- Holds the two bearings of a mixer's turning bowl, hanging under the machine's deck.
- Datum: the deck's underside and the bowl's axis; depths run downward.
- Deck: 10 mm steel with a 135.5 mm hole and four M10 threads on a 160 mm circle.
- Upper bearing: 90 mm outside, 36.5 wide, starting 4 mm down. It must be held both ways. Lower bearing: 80 mm outside, 21 wide, starting 83.5 mm down, free to float.
- A seal ring closes the top: 126 mm across, with an 89.9 mm spigot 4 mm long and four M6 screws on a 109 mm circle, reaching 10 mm in.
- A turning hub 108 mm across starts 107 mm down.
- Loads: 800 N sideways, 173 mm above the datum, and 990 N of chain pull 124 mm below it.
- Flour dust; 500 a year.

Turned from solid, this part would start as 23 kg of 190 mm bar and end at about 5 kg. I have it sand-cast in iron round a core, then turned, drilled, ground on the seats and painted.

The upper seat is 90.02 mm and 40.5 mm deep. It ends on a 5 mm shoulder, so the seal ring's spigot traps the bearing. The 80.02 mm bore runs on to the end and lets the lower bearing slide. With the side load alone, the upper bearing sees 800 × 267 / 72 = 3 kN; at least 9 mm of iron surrounds it, except at the four M6 holes.

The flange is 190 mm across and 15 mm thick, with four 11 mm holes for bolts from below. A 6 mm fillet joins it to the 108 mm body and also covers the ends of the M6 holes. The body stops at 105 mm, 2 mm short of the hub.

The model, in CadQuery:

```python
"""Bowl housing, drawn upside down: z is the depth below the deck's underside."""

import cadquery as cq


class Ring:
    def __init__(self, bore, outside, width):
        self.bore, self.outside, self.width = bore, outside, width


MAIN_BEARING = Ring(40, 90, 36.5)
TAIL_BEARING = Ring(35, 80, 21)
HOUSING_D, HOUSING_TAIL, HOUSING_H, HOUSING_FLANGE_D, HOUSING_FLANGE_H, HOUSING_PCD = 126, 108, 105, 190, 15, 160
RING_PCD = 109
RING_THREAD = 12
MAIN_Z = 4
SLIP = 0.02


def boss(d, z0, z1):
    return cq.Workplane("XY", origin=(0, 0, z0)).circle(d / 2).extrude(z1 - z0)


def blind_thread(d, pitch, depth, mouths):
    """Tapped holes up from the places mouths, drilled three pitches deeper."""
    thread = mouths.circle(d / 2).extrude(depth)
    drill = mouths.circle((d - pitch) / 2).extrude(depth + 3 * pitch)
    return thread.union(drill)


def bolt_circle(pcd, count=4, start=45):
    return cq.Workplane("XY").polarArray(pcd / 2, start, 360, count)


def rims(part, *where):
    """The circular edges round the z axis at these (diameter, height) pairs."""
    return part.edges("%CIRCLE").filter(
        lambda e: any(abs(2 * e.radius() - d) < 0.1 and (e.Center() - cq.Vector(0, 0, z)).Length < 0.01 for d, z in where)
    )


flange_from = 0
stock = 0

flange_to = flange_from + HOUSING_FLANGE_H
main, tail = (bearing.outside + SLIP - 2 * stock for bearing in (MAIN_BEARING, TAIL_BEARING))

part = (
    boss(HOUSING_D, 0, flange_to)
    .union(boss(HOUSING_FLANGE_D, flange_from, flange_to))
    .union(boss(HOUSING_TAIL, 0, HOUSING_H))
)
part = rims(part, (HOUSING_TAIL, flange_to)).fillet(6)
part = part.cut(boss(main, 0, MAIN_Z + MAIN_BEARING.width)).cut(boss(tail, 0, HOUSING_H))
part = rims(part, (main, 0), (tail, HOUSING_H)).chamfer(1 + stock)
part = rims(
    part, (HOUSING_TAIL, HOUSING_H), (HOUSING_FLANGE_D, flange_from), (HOUSING_FLANGE_D, flange_to)
).chamfer(1)
part = part.cut(bolt_circle(HOUSING_PCD).circle(11 / 2).extrude(HOUSING_H))
part = part.cut(blind_thread(6, 1, RING_THREAD, bolt_circle(RING_PCD)))

result = part
```
